A wall-mounted 1000 A panelboard needs the back and long sides of its cabinet. Datum: middle of the back, at the wall; x across, y toward the feeder's end, z outward; millimetres.
- Hang 136 kg, plus breakers, on wall bolts up to 12 mm. They must be reachable past a pan that covers x -452 to 322, y ±490.
- Take two separate end walls, 1063.2 wide, between the sides, with outer faces at y ±747.
- Carry front trims, together 1067 × 1499, at z 241, by M6 screws at x ±520.7, y ±300 and ±608.
- Hold four pan studs at x -425 and 295, y ±465. Their 14 mm spigots are headed to 15.6 mm, 0.8 deep, within the back's thickness.
- Hold two M6 press-in earth studs at x 470, y 40 and 500, on bare metal.
- Dry indoor rooms; 2,000 a year.

One sheet makes the back and both sides. It is 1.9 mm galvanised steel, laser-cut and bent: zinc protects it and still leaves conducting metal under the earth studs, which paint would not. It weighs about 1.59 × 1.49 m × 1.9 mm × 7850 = 35 kg.

The ends stay open for the end walls, so there are only four parallel bends and no corners to notch. The sides end in 25 mm inward flanges. The trim screws stand 12.8 mm in from the outside, which leaves 7.8 mm of metal between an 8.7 mm press-nut hole and the free edge.

Six 14 mm holes, at x ±482.5 and y 0 and ±673, take the wall bolts. The nearest is centred 30 mm outside the pan, so a spanner reaches it with the interior in place. Each bolt carries 136 × 9.81 / 6 = 222 N, before breakers.

The stud holes are drilled to 14 mm and countersunk from behind after bending. The spigots then finish flush, and the back lies flat on the wall.

CAD program (CadQuery, mm):

```python
"""Box tray. The pan studs' holes are drilled to size and countersunk from behind."""

import cadquery as cq

GA14 = 1.9
CLINCH_M6_HOLE = 8.7
BOX_W, BOX_L, BOX_D = 1067, 1494, 241
BOX_FLANGE = 25
WALL_HOLE, WALL_HOLE_X, WALL_HOLE_Y = 14, 965, 673  # for the wall bolts
GROUND_X, GROUND_Y, GROUND_STUDS, GROUND_STUD_D = 470, 270, 460, 6  # in the wide gutter, behind its side trim
GROUND_HOLES = [(GROUND_X, GROUND_Y + i * GROUND_STUDS / 2) for i in (-1, 1)]
TRIM_SCREW_X = 520.7
TRIM_SCREW_Y = 608
SIDE_SCREW_Y = 300
PAN_X = -65
STUD_X = 360
STUD_Y = 465
PAN_STUDS = [(PAN_X + i * STUD_X, j * STUD_Y) for j in (-1, 1) for i in (-1, 1)]
STUD_SPIGOT, STUD_SINK = 14, 0.8  # the spigot is riveted flush into a countersink
FLANGE_SCREWS = [(i * TRIM_SCREW_X, j * y) for y in (TRIM_SCREW_Y, SIDE_SCREW_Y) for j in (1, -1) for i in (-1, 1)]


def bent_box_tray():
    """Back and long sides in one sheet, with inward flanges for the trim."""
    inside = (
        cq.Workplane("XY", origin=(0, 0, GA14))
        .box(BOX_W - 2 * GA14, BOX_L, BOX_D - 2 * GA14, centered=(True, True, False))
        .edges("|Y")
        .fillet(GA14)
    )
    opening = cq.Workplane("XY", origin=(0, 0, BOX_D)).box(BOX_W - 2 * BOX_FLANGE, BOX_L, BOX_D)
    return (
        cq.Workplane("XY")
        .box(BOX_W, BOX_L, BOX_D, centered=(True, True, False))
        .edges("|Y")
        .fillet(2 * GA14)
        .cut(inside)
        .cut(opening)
        .copyWorkplane(cq.Workplane("XY", origin=(0, 0, BOX_D)))
        .pushPoints(FLANGE_SCREWS)
        .hole(CLINCH_M6_HOLE, GA14)
        .copyWorkplane(cq.Workplane("XY", origin=(0, 0, GA14)))
        .rarray(WALL_HOLE_X, WALL_HOLE_Y, 2, 3)
        .hole(WALL_HOLE, GA14)
        .pushPoints(GROUND_HOLES)
        .hole(GROUND_STUD_D, GA14)
    )


result = (
    bent_box_tray()
    .faces("<Z")
    .workplane(origin=(0, 0, 0))
    .pushPoints([(x, -y) for x, y in PAN_STUDS])
    .cskHole(STUD_SPIGOT, STUD_SPIGOT + 2 * STUD_SINK, 90, GA14)
)
```
